A palletizing arm keeps its tool level through a rod that links a crank at the elbow to the wrist. Design that rod; 300 a year.

Distances across the arm run from the crank's face toward the arm.

- The two pivot axes are parallel, 1,340 mm apart.
- Crank end: a pin carries two taper bearings, 40 × 68 × 19, between 13 and 61 mm. A 62 mm seal, 8 wide, lies at 4 to 12 mm. A cap with a 68 mm spigot and six M6 screws on an 84 mm circle closes the eye at 72 mm. Keep 3 mm off the crank.
- Wrist end: the wrist's bearing eye ends at 46 mm. The rod holds a pin that points into it, with a head of 54 × 22 mm and six M8 threads on a 38 mm circle. Keep 3 mm clear.
- Load along the rod: 4 kN in work, 31 kN either way in a crash.
- Dusty hall.

The rod is long and lightly loaded in work, but a crash pushes it off its own middle line, because the two eyes lie at different depths. Ductile iron, sand cast, makes both eyes and the shank in one piece.

The shank is 66 deep and 37 thick. Pockets 12 deep on both sides leave a 13 mm web, so most metal lies at the edges. Sideways its stiffness gives a buckling load of π² × 170,000 × 122,000 / 1,340² = 114 kN.

The crash load runs about 52 mm beside the shank near the wrist. As the shank bows under the push, the bending grows to 1.8 kN m: about 272 MPa, plus 21 from the push itself, against a proof stress of 320.

One eye is bored 68 from the cap's side and 62 from the crank's, which leaves a shoulder for the bearing. The other takes the pin's head in a 54 H7 seat, with its screws sunk from behind. Five bosses part the pockets; three are drilled to hold the casting on the mill.

CAD program (CadQuery, mm):

```python
"""Upper rod.

x runs from the crank's pivot to the wrist's. z runs from the arm's middle plane toward the cable side, where the crank lies:
its face is at z = 230, so a distance in the brief is 230 - z.
"""

import math
import cadquery as cq

FOREARM = 1340
STOCK = 3  # on machined faces of castings
DRAFT = 1.5
LEAD = 0.8  # lead-in chamfers
TAP_DRILL = {3: 2.5, 4: 3.3, 5: 4.2, 6: 5, 8: 6.8, 10: 8.5, 12: 10.2, 16: 14, 20: 17.5}
CLEARANCE = {3: 3.4, 4: 4.5, 5: 5.5, 6: 6.6, 8: 9, 10: 11, 12: 13.5, 16: 17.5, 20: 22}
COUNTERBORE = {6: 11, 8: 14, 10: 18, 12: 20, 16: 26, 20: 33}
TOOLING_HOLE = 6.8  # holds a casting on the machine's table

PIN_HEAD, PIN_HEAD_DEPTH, PIN_CIRCLE = 54, 22, 38
PIN_SEAL = (45, 62, 8)  # shaft, bore, width
PIN_BEARING = (40, 68, 19)  # 32008
HOLDER = 45  # thickness of an eye that holds a pin
PIVOT_GAP = 3
HOUSING, HOUSING_SHOULDER = 69, 10  # length of an eye that holds bearings, and of its seal's bore
EYE = 102
CAP_CIRCLE = 84
CRANK_FACE = 230  # the inner face of the crank's eyes
ROD_EYE = (CRANK_FACE - PIVOT_GAP - HOUSING, CRANK_FACE - PIVOT_GAP)
EAR = (115, 115 + HOUSING)  # the wrist's bearing eye
WRIST_EYE = (EAR[1] + PIVOT_GAP, EAR[1] + PIVOT_GAP + HOLDER)

ROD_BOSS = 26
UPPER_ROD_DEPTH, UPPER_ROD_SPAN = 66, (187, 224)
UPPER_ROD_BOSSES = [92 + k * (FOREARM - 184) / 4 for k in range(5)]
UPPER_ROD_POCKET = 38
PARTING = sum(UPPER_ROD_SPAN) / 2


def round_body(section, x=0):
    """A section of corners (radius, height) turned about z."""
    return cq.Workplane("XZ").polyline(section).close().revolve().translate((x, 0, 0))


def boss(x, diameter, low, high, edge, draft=DRAFT):
    """A cast round, widest at the parting, with the edges of its ends rounded."""
    r, slope = diameter / 2, math.tan(math.radians(draft))
    section = [
        (0, low),
        (r - (PARTING - low) * slope, low),
        (r, PARTING),
        (r - (high - PARTING) * slope, high),
        (0, high),
    ]
    return round_body(section, x).faces("|Z").edges().fillet(edge)


def upper_rod_casting():
    y = UPPER_ROD_DEPTH / 2
    outline = (
        cq.Sketch()
        .polygon([
            (8, -46), (96, -y), (FOREARM - 96, -y), (FOREARM - 8, -46),
            (FOREARM - 8, 46), (FOREARM - 96, y), (96, y), (8, 46), (8, -46),
        ])
        .vertices("not (<X or >X)")
        .fillet(300)
    )
    part = (
        cq.Workplane("XY", origin=(0, 0, PARTING))
        .placeSketch(outline)
        .extrude(UPPER_ROD_SPAN[1] - PARTING, taper=3)
        .faces(">Z").edges().fillet(4)
        .mirror("XY", (0, 0, PARTING), union=True)
    )

    # pockets, 12 deep, in both sides
    pitch = UPPER_ROD_BOSSES[1] - UPPER_ROD_BOSSES[0]
    pocket = (
        cq.Workplane("XY", origin=(0, 0, UPPER_ROD_SPAN[0] - 1))
        .placeSketch(cq.Sketch().rect(pitch - 46, UPPER_ROD_POCKET).vertices().fillet(15))
        .extrude(13, taper=12)
        .faces(">Z").edges().fillet(3)
        .mirror("XY", (0, 0, PARTING), union=True)
    )
    for x in UPPER_ROD_BOSSES[:-1]:
        part = part.cut(pocket.translate((x + pitch / 2, 0, 0)))

    for x in UPPER_ROD_BOSSES:
        part = part.union(boss(x, ROD_BOSS + 4, UPPER_ROD_SPAN[0] - 2, UPPER_ROD_SPAN[1] + 2, edge=1.5, draft=6))
    part = part.union(boss(0, EYE + 2, ROD_EYE[0] - STOCK, ROD_EYE[1] + STOCK, edge=4))
    return part.union(boss(FOREARM, EYE - 2, WRIST_EYE[0] - STOCK, WRIST_EYE[1] + STOCK, edge=5))


def make_upper_rod():
    part = upper_rod_casting()

    # milled faces of the eyes
    for x, (low, high) in ((0, ROD_EYE), (FOREARM, WRIST_EYE)):
        for z, rise in ((low, -STOCK - 1), (high, STOCK + 1)):
            part = part.cut(cq.Workplane("XY", origin=(x, 0, z)).circle(EYE / 2 + 2).extrude(rise))

    # crank eye: bearing seat and seal bore
    low, high = ROD_EYE
    seat, seal = PIN_BEARING[1] / 2, PIN_SEAL[1] / 2
    part = part.cut(round_body([
        (0, low),
        (seat + LEAD, low),
        (seat, low + LEAD),
        (seat, high - HOUSING_SHOULDER),
        (seal, high - HOUSING_SHOULDER),
        (seal, high - LEAD),
        (seal + LEAD, high),
        (0, high),
    ]))

    # wrist eye: pin seat
    low, high = WRIST_EYE
    r = PIN_HEAD / 2
    part = part.cut(round_body([
        (0, low),
        (r + LEAD, low),
        (r, low + LEAD),
        (r, low + PIN_HEAD_DEPTH),
        (0, low + PIN_HEAD_DEPTH),
    ], FOREARM))

    # crank eye, cap screws: M6, 15 deep
    cap_face = cq.Workplane("XY", origin=(0, 0, ROD_EYE[0]))
    part = part.copyWorkplane(cap_face).polarArray(CAP_CIRCLE / 2, 30, 360, 6).circle(TAP_DRILL[6] / 2).cutBlind(18)
    part = part.copyWorkplane(cap_face).polarArray(CAP_CIRCLE / 2, 30, 360, 6).circle(6 / 2).cutBlind(15)

    # wrist eye, pin screws and push-out hole
    outer_face = cq.Workplane("XY", origin=(FOREARM, 0, WRIST_EYE[1]))
    depth = HOLDER - PIN_HEAD_DEPTH + 1
    part = (
        part.copyWorkplane(outer_face)
        .polarArray(PIN_CIRCLE / 2, 30, 360, 6)
        .cboreHole(CLEARANCE[8], COUNTERBORE[8], 8.5, depth)
    )
    part = part.copyWorkplane(outer_face).pushPoints([(0, 0)]).hole(TOOLING_HOLE, depth)

    # tooling holes
    return (
        part.copyWorkplane(cq.Workplane("XY", origin=(0, 0, UPPER_ROD_SPAN[1] + 2)))
        .pushPoints([(x, 0) for x in UPPER_ROD_BOSSES[::2]])
        .hole(TOOLING_HOLE, 42)
    )


result = make_upper_rod()
```
